A power unit inside our unmanned aircraft gives off 40 W into a finned heat sink. It needs about 6 litres of outside air a second, brought up from the belly. Design the duct that holds the fan, 24 a year.

Use the fan's vertical axis as centre, and heights from the ground. The pod's curved inside is at about z = 274 on this axis, and climbs outboard from 273 to 278 over 56 mm. Its inlet grille is seven holes within a 41 mm circle. The fins hang down to z = 365. They cover 60 mm across and 110 mm along, and the air should leave at both ends of them.

The fan is 40 × 40 × 28 mm and blows upward. It is held by two 2.9 mm tapping screws at opposite corners, 16 mm from the axis each way, and has a 3 mm lead, which leaves the middle of one side 8 mm below the top. Nothing may touch the fins. The duct is fitted before the pod is closed.

This part joins a curved belly, a round grille and a square fan, so I print it in PA12 with 1.6 mm walls. Moulding it would take a tool with cores for 24 parts a year.

A flange of 56 mm, shaped to the belly's curve, is bonded round the grille. The bore is 43 mm, so all seven holes open into it.

Above, a pocket 40.6 mm square takes the fan, which stands on a seat with a 37 mm opening. Two blind holes of 2.3 mm in the seat take the tapping screws, and a slot in one wall lets the lead out. The 3 mm lead can't pass the 0.3 mm between fan and wall, so under a closed deck the fan can't be lowered into its pocket. The slot therefore runs up through the deck, 8 mm wide and 8 mm out from the pocket. The lead's free end goes down through it first and out under the deck, and the fan follows. This opens 64 mm² of the deck, against about 2400 mm² between the fins at their two ends.

A thin deck, 61 × 90 mm, surrounds the fan's outlet 1.5 mm under the fins. It nearly closes the channels from below, so most of the air runs along the fins to their ends and little spills out beside the fan.

The part in CadQuery (millimetres):

```python
"""Fan chimney, built where it stands in the aircraft: the fan's axis is at x = -42, y = -735, and z = 0 is the ground."""

import math
import cadquery as cq

BOND = 0.15  # glue line
LEAN = 0.03  # draft of the formed hulls at their parting
PLY = 4
POD = ((-1503, 5, 376, 386, 2), (-1499, 15, 366, 396, 2), (-1490, 27, 354, 408, 2), (-1473, 41, 341, 421, 2), (-1450, 54, 330, 435, 2),
       (-1370, 86, 311, 474, 2.1), (-1200, 141, 293, 531, 2.3), (-1000, 190, 279, 576, 2.5), (-850, 216, 272, 596, 2.5),
       (-600, 240, 270, 613, 2.5), (-310, 246, 286, 618, 2.5), (0, 236, 322, 620, 2.5), (270, 206, 363, 614, 2.5), (470, 167, 391, 598, 2.5),
       (620, 130, 405, 576, 2.5), (690, 104, 416, 564, 2.3), (722, 80, 429, 553, 2.1), (738, 56, 444, 540, 2))
POD_STATIONS = (-1400, -1380, -1360, -1340, -1315, -1280, -1240, *range(-1200, -1000, 50), *range(-1000, 400, 60), 425, 460, 490, 515)
POD_WALL = 1.6
LIP = 1.6
VENT_Y = (-735, -560)
RAIL_TOP = 385
TRAY_TOP = RAIL_TOP + PLY
SINK_AT, SINK_BASE, SINK_FIN, SINK_FINS, SINK_PITCH = (-42, VENT_Y[0]), (84, 110, 3), (1.2, 24), 8, 8.4  # under the power unit, its fins through the tray
SINK_FAN = (40, 28)
SINK_FAN_SCREWS = [(-16, -16), (16, 16)]
CHIMNEY_WALL = 1.6
CHIMNEY_FOOT = (43, 56)
SINK_FAN_TOP = TRAY_TOP - SINK_FIN[1] - 1.5


def smooth(points):
    return cq.Edge.makeSpline(points, parameters=list(range(len(points))))


def row_at(rows, y):
    """The row at y, on curves that pass through the given rows without overshoot."""
    k = min(max(sum(r[0] <= y for r in rows) - 1, 0), len(rows) - 2)
    step = lambda j: rows[j + 1][0] - rows[j][0]
    rate = lambda j, i: (rows[j + 1][i] - rows[j][i]) / step(j)

    def slope(j, i):
        if j in (0, len(rows) - 1):
            return rate(min(j, len(rows) - 2), i)
        p, q, a, b = rate(j - 1, i), rate(j, i), 2 * step(j) + step(j - 1), step(j) + 2 * step(j - 1)
        return (a + b) / (a / p + b / q) if p * q > 0 else 0

    t, h = (y - rows[k][0]) / step(k), step(k)
    return [(1 + 2 * t) * (1 - t) ** 2 * rows[k][i] + t * (1 - t) ** 2 * h * slope(k, i) + t * t * (3 - 2 * t) * rows[k + 1][i] + t * t * (t - 1) * h * slope(k + 1, i) for i in range(1, 5)]


def hull_spot(rows, y, turn):
    """The outside at y, from turn -90 (keel) through 0 (widest) to 90 (crown)."""
    half, low, high, n = row_at(rows, y)
    c, s = math.cos(math.radians(turn)), math.sin(math.radians(turn))
    r = (abs(c) ** n + abs(s) ** n) ** (-1 / n)
    return cq.Vector(half * r * c, y, (low + high) / 2 + (high - low) / 2 * r * s - LEAN * half * r * abs(c) * s**3)


def hull_normal(rows, y, turn):
    along = hull_spot(rows, y + 0.1, turn) - hull_spot(rows, y - 0.1, turn)
    return along.cross(hull_spot(rows, y, turn + 0.1) - hull_spot(rows, y, turn - 0.1)).normalized()


def hull_point(rows, y, turn, inset=0.0):
    n = hull_normal(rows, y, turn)
    flat = cq.Vector(n.x, 0, n.z)
    return hull_spot(rows, y, turn) - flat * (inset / flat.dot(flat))


TURNS = [-90 + 7.5 * k for k in range(25)]


def outline(points):
    """Both sides of a section from its port points, keel to crown."""
    return cq.Wire.assembleEdges([smooth(points), smooth([cq.Vector(-p.x, p.y, p.z) for p in points[::-1]])])


def hull(rows, stations, inset=0.0):
    return cq.Solid.makeLoft([outline([hull_point(rows, y, t, inset) for t in TURNS]) for y in stations])


LIP_TOP, LIP_BOTTOM = POD_WALL + BOND, POD_WALL + BOND + LIP


def keel_height(y):
    return hull_point(POD, y, -90, POD_WALL + BOND).z


def level(z):
    """A workplane on the fan's axis, at height z."""
    return cq.Workplane("XY", origin=(*SINK_AT, z))


def make_fan_chimney():  # bonded on the belly round the inlet's grille; its deck keeps the fan's air between the fins
    (bore, foot), wall, pocket = CHIMNEY_FOOT, CHIMNEY_WALL, SINK_FAN[0] + 0.6
    seat = SINK_FAN_TOP - SINK_FAN[1]
    lead = pocket / 2 + 8
    return (
        level(0).circle(foot / 2).extrude(keel_height(SINK_AT[1]) + 12)
        .cut(hull(POD, POD_STATIONS, LIP_BOTTOM))
        .union(level(0).circle(bore / 2 + wall).extrude(seat))
        .intersect(cq.Workplane(obj=hull(POD, POD_STATIONS, LIP_TOP)))
        .union(level(seat - 8).rect(pocket + 2 * wall, pocket + 2 * wall).extrude(SINK_FAN[1] + 8))
        .union(level(SINK_FAN_TOP - wall).rect(SINK_FINS * SINK_PITCH - 6, SINK_BASE[1] - 20).extrude(wall))
        .cut(level(seat).rect(pocket, pocket).extrude(SINK_FAN[1]))
        .cut(level(0).circle(bore / 2).extrude(seat - 8))
        .cut(level(0).circle((SINK_FAN[0] - 3) / 2).extrude(seat))
        # for the fan's lead, open through the deck so that the fan can be lowered in
        .cut(level(SINK_FAN_TOP - 14).center(0, -lead / 2).rect(8, lead).extrude(14))
        .cut(level(seat - 7.5).pushPoints(SINK_FAN_SCREWS).circle(2.3 / 2).extrude(7.5))
    )


result = make_fan_chimney()
```
